- Purpose: keep dripping fat and flame from going straight down the open drain of a gas barbecue's bowl, while fat on the floor still runs in below and air still rises.
- Drain: 66 mm across, its edge 7 mm below the datum, which is the level of two seats beside it.
- Support: a stainless steel strap, 18 mm wide and about 82 mm long, flat on top, 24 mm above the datum and centred on the drain. It carries this part for good.
- Two pegs stand 7 mm high, 52 mm from the axis. The support has to lift off them.
- A burner ring lies higher up, 94 mm from the axis at its inner side.
- Hot fat; washed by hand, so no sharp upper edge.
- Yearly need: 20,000.

A shallow drawn dish, crown up, does the whole job. It is 104 mm across, so it overhangs the drain by 19 mm all round, and still leaves 42 mm in plan to the burner for air and heat.

Stainless 304 at 0.8 mm draws in one stroke, welds to the strap and can be washed. The side leans out 15 degrees and the inside corner has a 5 mm radius, which is kind to the sheet and leaves a smooth upper edge for the hand. The flat inside the crown is about 90 mm across, so the strap lies fully against it.

The rim turns down 8 mm. It stiffens the thin disc and makes fat drip from its edge onto the floor, outside the drain. The edge stays 16 mm above the seats, 9 mm over the pegs. Left as a square cut edge, 0.8 mm thick, it could cut the fingers that close round it when the cover is lifted off and washed. So it is deburred all round, with both its corners rounded to 0.2 mm, before the cap is welded to the strap.

The model, in FreeCAD:

```python
"""Cover cap."""

from math import radians, tan

import FreeCAD as App
import Part
from FreeCAD import Vector

DRAIN_D = 64  # at the drain's lower end; it widens to 66 at the bowl's floor
CAP_D, CAP_H, CAP_T, CAP_R, CAP_TAPER = DRAIN_D + 40, 8, 0.8, 5, 15
EDGE_R = 0.2  # on both corners of the rim's cut edge, for the fingers


def slope(angle):
    return tan(radians(angle))


def cap_form(out=0, past=0):
    """The inside of the cap as it is drawn, crown down on z = 0; out gives its outside."""
    r = CAP_D / 2 - CAP_H * slope(CAP_TAPER) - CAP_T + out * slope(45 - CAP_TAPER / 2)
    length = CAP_H + out + past
    cone = Part.makeCone(r, r + length * slope(CAP_TAPER), length, Vector(0, 0, -out))
    crown_edge = min(cone.Edges, key=lambda e: e.CenterOfMass.z)
    return cone.makeFillet(CAP_R + out, [crown_edge])


cap = cap_form(CAP_T).cut(cap_form(0, 1))
rim_edges = [e for e in cap.Edges if e.CenterOfMass.z > CAP_H - 0.001]
result = cap.makeFillet(EDGE_R, rim_edges)
Part.show(result)
```
